The camera of a small toy drone looks out through the nose, and this part holds its head there and frames it. Take the lens axis and the front face of the head's square block as datum, forward positive.

The block is 8.5 mm square and 5 deep. In front of it come a barrel 6 across to 1.1, and a lens 3.5 across to 3.2. The nose has a square window of about 9.95 with 1.5 corner radii, and its outer skin lies about 3.3 ahead of the datum. Inside, two upright pads face backward at 1.3, from 5.1 to 6.4 either side of the axis. Behind the block, about 0.05 clear of it, stands a stop on the frame, 6 wide.

The head has no fixings of its own, and the picture must stay level. Knocks on the nose shouldn't reach the glass, and nothing may stand in the picture. We need 100,000 a year.

A level picture needs a square seat, because a round one would let the head turn. The pocket is 8.58 mm square and 3 deep, leaving 0.08 mm of play for glue on an 8.5 block. It widens slightly toward the back so that it leaves the mould.

The front is a 9.7 mm square that passes through the window. Ears 1.3 thick and 12.9 across stop against the two pads and give the glue its area. They also keep the bezel from being pulled out forward.

The rim reaches 4.5 ahead of the datum, 1.3 beyond the lens, so anything flat meets plastic first. Such a knock pushes the ears away from their pads; the pocket's floor passes it round the barrel into the block, and the block into the stop behind it, so the glue doesn't carry it alone. A dished opening 7.6 square at the rim keeps the view clear to about 70° from the axis at the middle of each side. Stepped bores of 6.2 and 3.6 mm clear barrel and lens.

It is moulded in ABS with straight pull, no slides.

CAD program (CadQuery, mm):

```python
"""Nose bezel. The floor of its pocket lies on z = 0, and it looks along +z."""

from math import radians, tan
import cadquery as cq

WALL = 1.0
DRAFT = 1.0
BEZEL = 9.7
BEZEL_FRONT = -42.8
BEZEL_SEAT = -39.6
BEZEL_BACK = -38.3
EYE_D, BARREL_D = 3.5, 6
SENSOR = 8.5
SENSOR_POCKET = 3


def lean(height, draft=DRAFT):
    return abs(height) * tan(radians(draft))


def square(size, radius=0):
    """A square outline, its corners rounded by radius."""
    outline = cq.Sketch().rect(size, size)
    return outline.vertices().fillet(radius).reset() if radius else outline


def prism(size, z0, z1, draft=DRAFT, radius=0):
    """A square at z0, its corners rounded by radius, narrowing toward z1."""
    inset = lean(z1 - z0, draft)
    start = square(size, radius)
    end = square(size - 2 * inset, radius - inset if radius else 0)
    return (
        cq.Workplane("XY")
        .placeSketch(
            start.moved(cq.Location((0, 0, z0))),
            end.moved(cq.Location((0, 0, z1))),
        )
        .loft()
    )


depth, ears = BEZEL_BACK - BEZEL_FRONT, BEZEL_BACK - BEZEL_SEAT
collar = SENSOR + 2.4  # its square pocket sets the camera's horizon

bezel = (
    cq.Workplane("XY")
    .placeSketch(square(BEZEL, 1.5))
    .extrude(depth, taper=0.6)
    .faces(">Z")
    .edges()
    .fillet(0.35)
)
bezel = (
    bezel.union(cq.Workplane("XY").rect(BEZEL + 3.2, 6).extrude(ears))
    .union(cq.Workplane("XY").placeSketch(square(collar, 0.8)).extrude(WALL))
    .union(prism(collar, 0, -SENSOR_POCKET, DRAFT, 0.8))
    .cut(prism(SENSOR + 0.08, 0, -SENSOR_POCKET, -0.6))
    .cut(prism(BEZEL - 2.1, depth, 2.8, 12, 0.9))
    .cut(cq.Workplane("XY").circle((BARREL_D + 0.2) / 2).extrude(1.2))
    .cut(cq.Workplane("XY").circle((EYE_D + 0.1) / 2).extrude(depth))
)

result = bezel
```
